The anode pin of a cold-cathode vacuum gauge is live at about 3 kV and must leave the vacuum through an insulating seal that leaks almost no current, because the gauge reads very small ion currents. Taking the upper end of an earthed eyelet as zero, the eyelet has a 4.1 mm bore reaching 3.8 mm down, the 1.5 mm pin runs up its axis and begins to narrow 5.4 mm up, a plastic cover with a 4.4 mm hole surrounds the space from 0.2 to 3.2 mm up, and a contact socket begins at 6.3 mm; eyelet and pin are both Kovar. Metal sputtered by the discharge drifts up from below, the inside may reach 6 bar absolute, the temperature is 5 to 60 °C, and 5,000 seals are needed a year.

Leakage decides the shape. A solid plug in the eyelet would leave only about 1.3 mm of glass between the live pin and earth. This bead is a thimble instead, fused to the eyelet over 1.5 mm at its foot and to the pin over 1.7 mm at its tip. Current in the glass must run at least 3.7 mm along a 0.7 mm wall. In a borosilicate glass of at least 10^14 ohm cm at 60 °C that path has some 5 x 10^14 ohm, so I estimate that 3 kV drives at most 0.006 nA through it, still to be tested. Soda-lime glass would pass about 6 nA.

The 2.6 mm bore leaves a gap 0.55 mm wide and 5.2 mm deep round the pin, which keeps sputtered metal off most of the wall.

The glass is a borosilicate made for sealing to Kovar: both shrink by about 5 millionths per kelvin. Soda-lime glass does not suit Kovar, as it shrinks by about 9. Over some 480 K of cooling the two would part by 0.19%, which in fully held glass of 70 GPa is about 130 MPa, far above the 10 MPa or so of lasting tension that glass can be trusted with. Both joints would be likely to crack and leak. Pressure adds 0.5 MPa x 12.6 mm² = 6.3 N, or 0.33 MPa over the foot joint.

The bead is cut from drawn 4 mm tube, necked at the tip on a glass lathe and annealed. A 0.5 mm radius at the inner root avoids a sharp corner where a crack could start.

The part in OpenSCAD (millimetres):

```openscad
// Anode bead. A thimble of borosilicate glass made for sealing to Kovar, sealed to the eyelet at its foot and to the pin at its tip only: leakage must run along the thin wall, which sputter can't reach.
// z = 0 is the bead's foot, 1.5 mm below the eyelet's upper end; +z is up.

$fn = 96;

FUSE_GAP = 0.05;
ANODE_BEAD_D = 4;
ANODE_BEAD_BORE = 2.6;
ANODE_BEAD_L = 7.2;
ANODE_SEAL = 2;
ANODE_STEM_D = 1.5;
ROOT_R = 0.5;
eps = 0.01;

// A cylinder on z = 0 with its top rim rounded by ROOT_R
module round_top(d, length) {
    rotate_extrude()
        hull() {
            square([d / 2, length - ROOT_R]);
            square([d / 2 - ROOT_R, length]);
            translate([d / 2 - ROOT_R, length - ROOT_R])
                circle(ROOT_R);
        }
}

difference() {
    round_top(ANODE_BEAD_D, ANODE_BEAD_L);
    translate([0, 0, -eps])
        cylinder(d = ANODE_STEM_D + FUSE_GAP, h = ANODE_BEAD_L + 2 * eps);
    translate([0, 0, -eps])
        round_top(ANODE_BEAD_BORE, ANODE_BEAD_L - ANODE_SEAL + eps);
}
```
